- Protects a small gear motor that sticks out behind a welding robot's elbow, where spatter and knocks reach it.
- Datum: the motor's axis on the flat plate that carries it; y up.
- Motor: a 54 mm square flange with 6 mm corners, 8 mm thick, then a 40 mm square body, ending 113 mm from the plate. Its plug reaches 29 mm below the axis.
- The plate has an 18 mm lead hole centred 31.5 mm below the axis, which must be covered.
- Beside the motor, 61.25 mm from its axis, a 50 mm way for the torch cable must stay clear.
- M4 threads in the plate: one 41 mm above the axis and 4 mm toward the cable way, one 47 mm below it.
- The elbow moves, so low weight counts. 300 a year.

This is a deep cup with one open end. At 300 a year a sand casting in A356 is cheaper to start than a deep-drawing or die-casting tool, and light. It is cast mouth down over a core, then only the rim is faced and two holes are drilled.

The cavity is 115 mm deep, 2 mm more than the motor. The mouth measures 68 x 76 mm outside with 4 mm walls. It reaches 41 mm below the axis because the lead hole's edge lies at 40.5 mm. Toward the torch cable it stops at 34 mm, where the way begins at 36.25 mm.

The sides draft by 1.1°, enough to draw the pattern without starving the far end of room. The closed end is rounded by 12 mm outside and 8 mm inside. Two ears, 6 mm thick, reach the screws.

The part in CadQuery (millimetres):

```python
"""Motor cover. The origin is on the cable way's axis, at the plate's face; the motor's axis is at x = 61.25. y is up, and z points away from the plate."""

import math
import cadquery as cq

DRAFT = 1.5  # degrees, where a slab is given no other: here only the ears
CLEARANCE = {3: 3.4, 4: 4.5, 5: 5.5, 6: 6.6, 8: 9, 10: 11, 12: 14}

MODULE = 1.25
J4_TEETH = (20, 78)
J4_CENTRES = MODULE * sum(J4_TEETH) / 2
CUP_WIDTH, CUP_HEIGHT, CUP_CORNER, CUP_Y = 68, 76, 16, -3
CUP_DEPTH, CUP_WALL, CUP_FLANGE, CUP_DRAFT = 119, 4, 6, 1.1
CUP_SCREWS = [(J4_CENTRES - 4, 41), (J4_CENTRES, -47)]


def cup_block(low, high, edge, inset=0):
    """A drafted block along z, widest at its low end; edge rounds its high end."""
    outline = (
        cq.Sketch()
        .rect(CUP_WIDTH - 2 * inset, CUP_HEIGHT - 2 * inset)
        .vertices()
        .fillet(CUP_CORNER - inset)
    )
    return (
        cq.Workplane("XY", origin=(J4_CENTRES, CUP_Y, low))
        .placeSketch(outline)
        .extrude(high - low, taper=CUP_DRAFT)
        .faces(">Z")
        .edges()
        .fillet(edge)
    )


cup_skin = cup_block(-2, CUP_DEPTH, edge=12)
cup_room = cup_block(-4, CUP_DEPTH - CUP_WALL, edge=8, inset=CUP_WALL)

(x0, y0), (x1, y1) = CUP_SCREWS
ears = (
    cq.Workplane("XY", origin=((x0 + x1) / 2, (y0 + y1) / 2, -2))
    .slot2D(math.dist(*CUP_SCREWS) + 14, 14, math.degrees(math.atan2(y1 - y0, x1 - x0)))
    .extrude(CUP_FLANGE + 2, taper=DRAFT)
)

cup_face = cq.Workplane("XY").center(60, -3).rect(100, 126).extrude(-5)
cup_holes = cq.Workplane("XY").pushPoints(CUP_SCREWS).circle(CLEARANCE[4] / 2).extrude(CUP_FLANGE)

result = cup_skin.union(ears).cut(cup_room).cut(cup_face).cut(cup_holes)
```
